Needed 60,000 times a year: the torso-side half of a toy robot's forearm, joined at z = 0 to an outer half whose 4.4 mm bosses stand at (28, ±9) mm for 2.2 mm screws; the datum is the elbow axis, x forward, z toward the torso. It swings by hand from 80° down to 10° up in a round drum of the upper arm, 16.5 mm in radius, with 14.7 mm of radius inside, where an 8.4 mm tube lies on the axis and a rubber ring, 18 mm inside and 1.5 mm thick, must be squeezed to 1.2 mm against a face at z = 9.2; the ends of the drum's slot, which lean 3°, stand 8.5 mm from the forearm's centre line at both limits. Above the drum, the upper arm's flat front stands 11 mm ahead of the elbow axis, square to the forearm at 0°. A hollow fist slips on from x = 41.3 to 47.9, with a 33.7 mm bore and flats 30.8 mm apart, and a child may push its knuckles, at x = 68, with 30 N.

Everything turns on the elbow, so I start there. A 27 mm round tongue lies in the drum, its side face at z = 8, which leaves the ring exactly 1.2 mm. An 8.7 mm hole clears the tube.

A neck 17 mm high leads out through the slot. Its flanks lean by 3°, like the slot's ends, so they meet face to face as the stops. They meet at the drum's rim, at x = 14. With 30 N at the knuckles, each half carries 30 × 54 / 2 = 810 N·mm there, about 3.7 MPa in the hollow section. ABS with 1.8 mm walls is plenty.

The barrel swells to 19.3 mm radius, and is scooped out behind to clear the drum by 0.5 mm, and cut back above to clear the upper arm's front by 1.2 mm at 10° up. The wrist is 33.4 mm across, with flats that keep the fist from turning.

The screw heads sink into two wells that open toward the torso, where they are hardly seen. All of it is moulded from two directions, without slides. A raised panel and two slots dress the outside.

CAD program (build123d, mm):

```python
"""Left forearm inner."""

import math
from build123d import *

THIN = 1.8
DRAFT, FINE, LEAST, SHUT_OFF = 1.0, 0.6, 0.55, 3  # degrees: on walls; on ribs and bosses; in bores; on the edges of notches, where steel shuts on steel
COVE = 0.8
LEAD_IN = 0.3
SCREWS = {2.6: dict(pilot=2.1, clear=2.9, head=4.9, well=5.6, boss=5.4, skin=1.3),
          2.2: dict(pilot=1.8, clear=2.4, head=4.2, well=4.6, boss=4.4, skin=1.0)}
SEAT, SPIGOT = 2.0, 0.8  # the floor under a screw head; how far a boss enters its well
DRUM_R = 16.5
TONGUE_R = 13.5
TONGUE_W = 8
NECK_H = 8.5  # half height of the forearm's neck
FOREARM = [(4, 15), (20, 18, 30), (32, 19.4, 30), (41, 18.8)]  # forward, radius
FOREARM_PLATE = [(12, -12, 2), (30, -14, 2), (39, -4, 2), (39, 6, 2), (30, 12, 2), (12, 10, 2)]
FOREARM_SLOTS, FOREARM_SCREWS, WRIST_R, WRIST_END = (27, 34.5), [(28, 9), (28, -9)], 16.7, 47


def tan(degrees):
    return math.tan(math.radians(degrees))


def rect(x0, y0, x1, y1, r=0):
    return [(x0, y0, r), (x1, y0, r), (x1, y1, r), (x0, y1, r)]


def outline(points, inset=0.0, z=0.0):
    """The closed wire through corners (x, y) or (x, y, radius), moved inward by inset."""
    if sum(a[0] * b[1] - a[1] * b[0] for a, b in zip(points, [*points[1:], points[0]])) < 0:
        points = points[::-1]
    spots, corners = [Vector(p[0], p[1], z) for p in points], []
    for k, p in enumerate(points):
        before, after = (spots[k] - spots[k - 1]).normalized(), (spots[(k + 1) % len(spots)] - spots[k]).normalized()
        turn = math.atan2(before.cross(after).Z, before.dot(after))
        inward = Vector(-before.Y - after.Y, before.X + after.X).normalized()
        tip = spots[k] + inward * (inset / math.cos(turn / 2))
        if len(p) > 2 and p[2]:
            r = max(p[2] - math.copysign(1, turn) * inset, 0.3)
            leg, rise = r * abs(math.tan(turn / 2)), math.copysign(r / math.cos(turn / 2) - r, turn)
            corners.append((tip - before * leg, tip + inward * rise, tip + after * leg))
        else:
            corners.append((tip,))
    edges = []
    for k, corner in enumerate(corners):
        edges += [Edge.make_three_point_arc(*corner)] if len(corner) > 1 else []
        edges.append(Edge.make_line(corner[-1], corners[(k + 1) % len(corners)][0]))
    return Wire(edges)


def drawn(low, high):
    """The solid between two like wires: flat faces between their lines, cones between their arcs."""
    sides = []
    for a, b in zip(low.edges(), high.edges()):
        if a.geom_type == GeomType.LINE:
            sides.append(Face(Wire.make_polygon([a @ 0, a @ 1, b @ 1, b @ 0])))
        elif math.dist(tuple(a.arc_center)[:2], tuple(b.arc_center)[:2]) < 1e-6:
            axis = Axis(a.arc_center, (0, 0, math.copysign(1, (a @ 0 - a.arc_center).cross(a % 0).Z)))
            sides.append(Face.revolve(Edge.make_line(a @ 0, b @ 0), math.degrees(a.length / a.radius), axis))
        else:
            sides.append(Face.make_surface_from_curves(a, b))
    return Solid(Shell([Face(low), *sides, Face(high)])).fix()


def prism(points, z0, z1, inset=0.0, draft=DRAFT, at=Plane.XY, edge=0.0):
    """The outline at z0, drawn to z1; it narrows on the way by the draft, or widens if that is negative. edge rounds the far end."""
    solid = drawn(outline(points, inset, z0), outline(points, inset + abs(z1 - z0) * tan(draft), z1))
    if edge:
        solid = solid.fillet(edge, [e for e in solid.edges() if abs(e.center().Z - z1) < 1e-4])
    return solid.moved(at.location)


def turned(profile, at=Plane.XY):
    """The outline (radius, height) revolved about the plane's normal."""
    return Solid.revolve(Face(outline(profile)).moved(Plane.XZ.location), 360, Axis.Z).moved(at.location)


def peg(spot, d, z0, z1, draft=FINE, at=Plane.XY, lead=0.0):
    """A round pin of diameter d at z0, drawn to z1 like a prism. lead flares the end at z0, as a hole's mouth, or chamfers it if negative."""
    plane = Plane((spot[0], spot[1], z0), x_dir=(1, 0, 0), z_dir=(0, 0, 1 if z1 > z0 else -1))
    length = abs(z1 - z0)
    r0, r1 = d / 2, d / 2 - length * tan(draft)
    if lead:
        solid = turned([(0, 0), (r0 + lead, 0), (r0, abs(lead)), (r1, length), (0, length)], plane)
    else:
        solid = Solid.make_cone(r0, r1, length, plane) if draft else Solid.make_cylinder(r0, length, plane)
    return solid.moved(at.location)


def slab(z0, z1, at=Plane.XY):
    return prism(rect(-300, -300, 300, 300), z0, z1, draft=0, at=at)


def one(shapes):
    """Several solids as one shape."""
    return Part(Compound([s for shape in shapes for s in shape.solids()]).wrapped)


def joined(first, *others):
    return one([first.fuse(*others)] if others else [first])


def cut(*solids):
    add(list(solids), mode=Mode.SUBTRACT)


def creases(solid, way=1):
    """The sharp ridges of a solid, or with way -1 its sharp valleys."""
    normals, found = {}, []
    for face in solid.faces():
        for edge in face.edges():
            normal = face.normal_at(edge @ 0.5)
            if way * normal.cross(normals.setdefault(edge, normal)).dot(edge % 0.5) > 0.3:
                found.append(edge)
    return found


def coved(room, mouth, r=COVE):
    """A room with its ridges rounded, but for those of its open face at the height mouth: cut out of a piece, it leaves round inside corners."""
    return room.solid().fillet(r, [e for e in creases(room.solid()) if abs(e.center().Z - mouth) > 1e-3])


ALONG_X = Plane((0, 0, 0), x_dir=(0, 1, 0), z_dir=(1, 0, 0))
ORIGIN = (0, 0)


def pilot(spot, face, root, d=2.6):
    return peg(spot, SCREWS[d]["pilot"], face, root, LEAST, lead=LEAD_IN)


def boss_body(spot, face, root, d=2.6):
    return peg(spot, SCREWS[d]["boss"], face, root, -FINE, lead=-LEAD_IN)


def boss(spot, face, root, d=2.6):
    """A screw boss from its face to the wall at root, with its pilot hole."""
    return boss_body(spot, face, root, d) - pilot(spot, face, root, d)


def well(spot, face, root, d=2.6):
    """The tube that meets a boss at face: it takes the boss's end, and carries the screw's head."""
    size, way = SCREWS[d], math.copysign(1, root - face)
    return peg(spot, size["well"] + 2 * size["skin"], face - way * SPIGOT, root, -FINE)


def well_holes(spot, face, root, d=2.6, seat=SEAT):
    size, way = SCREWS[d], math.copysign(1, root - face)
    draft = FINE if seat > SEAT else 0
    return [peg(spot, size["well"], face + way * seat, root, -FINE),
            peg(spot, size["clear"] + 2 * (seat + 1) * tan(draft), face - way, face + way * (seat + 1), draft),
            peg(spot, size["boss"] + 0.2, face, face - way * 2 * SPIGOT, 0)]


def barrel(profile, inset=0.0):
    """The outline (forward, radius) of a forearm, closed and turned about x; its end is slightly domed, for draft."""
    end = profile[-1]
    points = [(0, profile[0][0]), *((p[1], p[0], *p[2:]) for p in profile), (0, end[0] + end[1] * tan(3))]
    face = Face(outline([(-p[0], *p[1:]) for p in points[-2:0:-1]] + points[1:], inset)) & Face(outline(rect(0, -99, 99, 99)))
    return Solid.revolve(face.faces()[0].moved(Plane.XZ.location), 360, Axis.Z).moved(Rot(0, 0, 90)).moved(ALONG_X.location * Rot(0, 0, -90))


def forearm_body(profile, side, inset=0.0, extra=()):
    """Half of a forearm's form: the barrel, hollowed behind to clear the elbow's drum, and the tongue that enters the drum."""
    past = -side * bool(inset)
    clear = [peg(ORIGIN, 2 * (DRUM_R + 0.5 + inset), past, side * 30, -DRAFT),
             prism([(-20, 6), (13.4, 6), (17.6, 28), (-20, 28)], past, side * 30, -inset, -DRAFT)]
    shell = (joined(barrel(profile, inset), *extra) & slab(past, side * 40)).cut(*clear)
    wide = side * (TONGUE_W - inset)
    return joined(shell, peg(ORIGIN, 2 * (TONGUE_R - inset), past, wide), prism(rect(0, -NECK_H, 22, NECK_H), past, wide, inset - abs(past) * tan(SHUT_OFF), SHUT_OFF))


def pivot_bore(side, outward):
    return peg(ORIGIN, (SCREWS[2.6]["boss"] + 0.4) if outward else (SCREWS[2.6]["well"] + 2 * SCREWS[2.6]["skin"] + 0.5), side * (TONGUE_W - 3),
               side * (TONGUE_W + 1), 0)


def fist_arm_body(side, inset=0.0):
    wrist = barrel([(36, WRIST_R), (WRIST_END, WRIST_R)], inset) & prism(rect(30, -WRIST_R + 1.5, 60, WRIST_R - 1.5), -side, side * 30, inset, FINE)
    return forearm_body(FOREARM, side, inset, [wrist])


side = 1

with BuildPart() as shell:
    add(fist_arm_body(side))
    add((barrel(FOREARM, -1) & prism(FOREARM_PLATE, side * 9, side * 25, draft=8)) - peg(ORIGIN, 2 * DRUM_R + 3, 0, side * 30, -DRAFT))
    cut(*(prism(rect(x - 1.3, -25, x + 1.3, -15.5), -side, side * 20, draft=-FINE) - barrel(FOREARM, 0.8) for x in FOREARM_SLOTS))
    cut(coved(fist_arm_body(side, THIN), -side), pivot_bore(side, side < 0))
    inside = [(well if side > 0 else boss)(spot, 0, side * 25, 2.2) for spot in FOREARM_SCREWS]
    add([solid & barrel(FOREARM, THIN / 2) for solid in inside])
    if side > 0:
        cut(*(hole for spot in FOREARM_SCREWS for hole in well_holes(spot, 0, 25, 2.2)))

result = shell.part
```
